The belly of a small robot is open in the middle for a battery hatch. An identical floor closes each end. Take x from the rover's middle toward the nearer end, and y across.

- Side walls have inner faces at y ±31 and outer at ±34, with a slot from x 57.9 to 68.6. The slot also takes a second 3 mm sheet, glued on top of this floor.
- The end wall's inner face is at x 82.5. The battery pack reaches x 46.
- The hatch lies against the underside as far as x 60. An M3 screw at (54, 0) holds it, with its nut in the upper sheet. Hatch and pack weigh 0.2 kg, shared by the two floors.
- Two upright plates, centred on y ±13.5, stand in the upper sheet and hold the inner bearings of the wheel arms. Each presses down with about 5 N when the loaded rover stands, and one with up to about 20 N in a turn on the spot.
- At one end, a screwdriver must reach upward at (60.5, 19.2) and (60.5, −8.6).
- Optional line sensors hang below on M3 screws at x 72, anywhere from 7 to 19 mm each side of the centre.

The hatch load is only about 1 N at each floor. The bearing plates press harder: 20 N on one, 17.5 mm from its wall, bends the floor with 20 x 17.5 x 44.5 / 62 = 250 N mm. Over the 22 mm between the open edge and the sensor slot, less 5 mm for a screwdriver hole close by, this sheet alone would see under 10 MPa, where MDF bears some 20 MPa, and the upper sheet shares the load. So layout decides the shape. The floor is laser-cut from 3 mm MDF and runs from x = 48, 2 mm clear of the pack, to the end wall. That gives the hatch a 12 mm ledge to close against. Tabs 10.5 mm long enter the side walls.

The hatch screw has a plain 3.2 mm hole, since its nut sits in the sheet above. Two 5 mm holes let the screwdriver through once the hatch, which covers part of them, is off. They are needed at one end only, but cutting them in both floors keeps a single piece that is turned round for the other end.

The line sensors get two slots across the rover, 16 x 3.2 mm. An M3 screw can slide 12.8 mm in each to suit different line widths.

The part in FreeCAD (millimetres):

```python
"""Hull floor."""

import FreeCAD as App
import Part
from FreeCAD import Vector

SIDES = (-1, 1)
T = 3  # MDF
M3_HOLE = 3.2
HULL_Y = 34  # half the outer width
HULL_IN = HULL_Y - T
END_X = 82.5  # inner face of the nose plates and of the tail plate
FLOOR_X, FLOOR_TAB = 48, (58, 68.5)
DRIVER_WAY = 5  # lets a screwdriver up to the servo's screws
LINE_SLOT_X, LINE_SLOT_Y, LINE_SLOT_L = 72, 13, 16  # for optional line sensors
HATCH_SCREW_X = 54
PAN_X = -60.5
SERVO_MID = -5.3
SERVO_PITCH = 27.8
SERVO_HOLES = [SERVO_MID + s * SERVO_PITCH / 2 for s in SIDES]


def patch(xs, ys):
    """A plate between two x and two y."""
    return Part.makeBox(xs[1] - xs[0], ys[1] - ys[0], T, Vector(xs[0], ys[0], 0))


def holes(d, *places):
    return [Part.makeCylinder(d / 2, T, Vector(x, y, 0)) for x, y in places]


def both(half):
    return -half, half


def slot(x, y, length, width):
    """A round-ended slot along y, length over all."""
    r = width / 2
    low, high = y - length / 2 + r, y + length / 2 - r
    edges = [
        Part.LineSegment(Vector(x + r, low, 0), Vector(x + r, high, 0)).toShape(),
        Part.Arc(Vector(x + r, high, 0), Vector(x, high + r, 0), Vector(x - r, high, 0)).toShape(),
        Part.LineSegment(Vector(x - r, high, 0), Vector(x - r, low, 0)).toShape(),
        Part.Arc(Vector(x - r, low, 0), Vector(x, low - r, 0), Vector(x + r, low, 0)).toShape(),
    ]
    return Part.Face(Part.Wire(edges)).extrude(Vector(0, 0, T))


def floor_plate(end_x):
    plate = patch((FLOOR_X, end_x), both(HULL_IN))
    plate = plate.fuse(patch(FLOOR_TAB, both(HULL_Y))).removeSplitter()
    return plate.cut(holes(DRIVER_WAY, *[(-PAN_X, -y) for y in SERVO_HOLES]))


floor = floor_plate(END_X)
floor = floor.cut(holes(M3_HOLE, (HATCH_SCREW_X, 0)))
floor = floor.cut([slot(LINE_SLOT_X, s * LINE_SLOT_Y, LINE_SLOT_L, M3_HOLE) for s in SIDES])

result = floor
Part.show(result)
```
